A damper's upper eye, 19 mm wide and bored 12 mm with a 0.8 mm chamfer at each end of the bore, has to swing a few degrees round an M8 bolt in mud and spray. The bolt clamps everything between two steel faces that stand 16 mm either side of the eye's middle, and the eye must stay centred there and free to move under up to 4.7 kN across the bolt. One bush goes in from each side of the eye, which makes 3,200 a year.

If the bolt clamped the eye itself, the damper could not swing, so the bushes take the clamping and the eye turns on them. Each is turned from phosphor bronze, which bears a steel eye that gets little grease.

The spigot is 11.94 mm, 0.06 under the bore, and 9.6 mm long. Two of them meet in the middle of the eye and together stand 0.1 mm proud of it at each side. A 16 mm collar fills the rest, out to 16 mm from the middle, and keeps the eye centred. The tightened bolt therefore presses bronze on bronze and doesn't pinch the eye, as long as the bronze doesn't yield. The chamfered ends meet on a ring of only 42.5 mm², and at 16 N m the bolt presses it with about 10 kN, or 235 MPa. Soft bronze would shorten under that and let the collars grip the eye. So the bushes must be turned from hard-drawn bar that yields at 350 MPa or more, and the bolt tightened to no more than 16 N m.

The chamfers of eye and spigots leave 19 - 2 × 0.8 - 2 × 0.5 = 16.4 mm of the eye's width to bear, so the load gives 4,700 / (12 × 16.4) = 24 MPa. The bore is 8.1 mm for the bolt, and the spigot's end is chamfered so that it enters easily.

CAD program (CadQuery, mm):

```python
"""Eye bush."""

import cadquery as cq

PLAY = 0.06  # clearance of running and sliding fits, taken off the shaft
EYE_HALF = 16

EYE_W = 19
SHANK = EYE_W / 2 + 0.1

bush = (
    cq.Workplane("XY")
    .circle((12 - PLAY) / 2)
    .extrude(SHANK)
    .faces("<Z")
    .edges()
    .chamfer(0.5)
    .faces(">Z")
    .workplane()
    .circle(16 / 2)
    .extrude(EYE_HALF - SHANK)
    .faces(">Z")
    .edges()
    .chamfer(0.5)
    .faces(">Z")
    .workplane()
    .hole(8.1)
)

result = bush
```
